The lower tier of a quadcopter's propeller guard is fixed to the craft only at the tips of its four arms, and this part makes each of those connections; 8,000 are needed a year. Seen from a point on the arm's centreline, 0.3 mm inside the rotor's axis, it supports three guard posts with M3 screws at a radius of 91 mm, one straight outward and one 66° to each side, and meets the arm's M3 screw 51.8 mm out on the line to the middle post. The blades sweep a radius of 63.4 mm some 24 mm above it, and a wall bump puts 16 N sideways on the guard at the middle post.

One piece joins all three posts to the arm, so a bump crosses no extra joint on its way to the tip screw. I rout it from 2 mm polycarbonate, which bends and recovers.

The strip follows the 91 mm circle through the posts and is 9 mm wide, which leaves 2.9 mm beside each 3.2 mm hole. Its inner edge stays 23 mm outside the blade tips.

A spoke of the same width runs in to the arm. The single screw there acts as a pivot, so bending grows toward the middle post: 16 N × 39.2 mm = 627 N mm. On 2 × 9² / 6 = 27 mm³ that is 23 MPa, well under polycarbonate's yield of about 60 MPa. Fillets of 7 mm ease the corners where spoke and strip meet. The narrow spoke also leaves the propeller's wash mostly free.

The model, in CadQuery:

```python
"""Guard mount. A whole lobe with its spoke to the arm's tip; the origin is the lobe's centre."""

from math import cos, radians, sin, sqrt
import cadquery as cq

PLATE = 2
M3_HOLE = 3.2
ARM_TIP_HOLE = 168
LOBE_R = 91
LOBE_ANGLE = 66
GUARD_W = 9
SPOKE_BLEND = 7
CHORD = 2 * LOBE_R * sin(radians(LOBE_ANGLE / 2))
LOBE_C = CHORD / 2 + LOBE_R * sin(radians(LOBE_ANGLE - 45))
CORNER_POST_R = LOBE_C * sqrt(2) + LOBE_R


def polar(r, angle):
    return r * cos(radians(angle)), r * sin(radians(angle))


posts = [polar(LOBE_R, a) for a in (-LOBE_ANGLE, 0, LOBE_ANGLE)]
tip = (LOBE_R - CORNER_POST_R + ARM_TIP_HOLE, 0)
inner = LOBE_R - GUARD_W / 2
outer = LOBE_R + GUARD_W / 2

spoke = (
    cq.Workplane("XY")
    .center((tip[0] + LOBE_R - 1) / 2, 0)
    .slot2D(LOBE_R - 1 - tip[0] + GUARD_W, GUARD_W)
    .extrude(PLATE)
)

mount = (
    cq.Workplane("XY")
    .moveTo(*polar(outer, -LOBE_ANGLE))
    .threePointArc((outer, 0), polar(outer, LOBE_ANGLE))
    .tangentArcPoint(polar(inner, LOBE_ANGLE), relative=False)
    .threePointArc((inner, 0), polar(inner, -LOBE_ANGLE))
    .tangentArcPoint(polar(outer, -LOBE_ANGLE), relative=False)
    .close()
    .extrude(PLATE)
    .union(spoke)
    .edges("|Z")
    .edges(cq.selectors.BoxSelector((inner - 1, -GUARD_W, -1), (LOBE_R, GUARD_W, PLATE + 1)))
    .fillet(SPOKE_BLEND)
    .faces(">Z")
    .workplane(origin=(0, 0, PLATE))
    .pushPoints([*posts, tip])
    .hole(M3_HOLE)
)

result = mount
```
